The steerable nose leg of a model aeroplane is a 3 mm steel wire that turns upright in the foam nose. This part is its bearing. Heights are from the floor.

- Above: a steering arm, clamped on the wire, with its underside at 122.7 mm.
- Below: a collar on the wire, with its top at 89.6 mm. The foam's underside is at about 91 mm.
- Around: solid foam up to 121.5 mm, reaching 13.6 mm aft of the wire and further forward, about 75 mm wide at a height of 102 mm and wider above, split on the centre plane. The two halves close round the part and are glued.
- Load: 10 N backwards at the wheel's axle, 36 mm up.
- Steering: 25° each way, dry, with dust.
- The foam should see well under 1 MPa.
- 20,000 a year.

A long bearing keeps the reactions low, so the barrel fills the space from 89.8 to 122.5 mm and leaves 0.2 mm to arm and collar. The wheel's load makes 10 × 54 = 540 N mm at its lower end, which over 32.7 mm is a side force of about 17 N at the top. The lower end carries that and the wheel's load, 17 + 10 = 27 N. PA6 takes that dry, with a 3.2 mm bore.

A 6.5 mm barrel alone would cut into the foam. A cross web, 40 mm wide and 18 mm high, therefore faces fore and aft. About the web's middle the moment is 10 × 75 = 750 N mm, and 750 / (40 × 18² / 6) = 0.35 MPa on the foam, without counting help from the foot.

The foot, 20 × 40 mm, lies across the web's lower edge and takes thrust along the wire. The foot is 1.8 mm thick, and so is the web where it meets the foot; draft thins the web to 1.4 mm at its top. It is injection moulded and parts at the foot's underside, with the barrel tapering away both ways.

CAD program (CadQuery, mm):

```python
"""Nose block. The bearing of the nose leg, on a web and a foot that key into the solid chin"""

import math
import cadquery as cq

BLOCK_Z, BLOCK_PLATE_Z, BLOCK_W, BLOCK_T, BLOCK_FOOT_L, BLOCK_D, BLOCK_BORE = (89.8, 122.5), (102, 120), 40, 1.8, 20, 6.5, 3.2


def tan(degrees):
    return math.tan(math.radians(degrees))


(z0, z1), (low, high) = BLOCK_Z, BLOCK_PLATE_Z
bearing = (
    cq.Workplane("XZ")
    .polyline([(0, z0), (BLOCK_D / 2 - (low - z0) * tan(0.6), z0), (BLOCK_D / 2, low), (BLOCK_D / 2 - (z1 - low) * tan(0.6), z1), (0, z1)])
    .close()
    .revolve(360, (0, 0, 0), (0, 1, 0))
)
web = cq.Workplane("XY", origin=(0, 0, low)).rect(BLOCK_T, BLOCK_W).extrude(high - low, taper=0.6)
foot = (
    cq.Workplane("XY", origin=(0, 0, low))
    .placeSketch(cq.Sketch().rect(BLOCK_FOOT_L, BLOCK_W).vertices().fillet(2))
    .extrude(BLOCK_T, taper=0.6)
)
block = bearing.union(web).union(foot).faces(">Z").workplane(origin=(0, 0, z1)).hole(BLOCK_BORE)

result = block
```
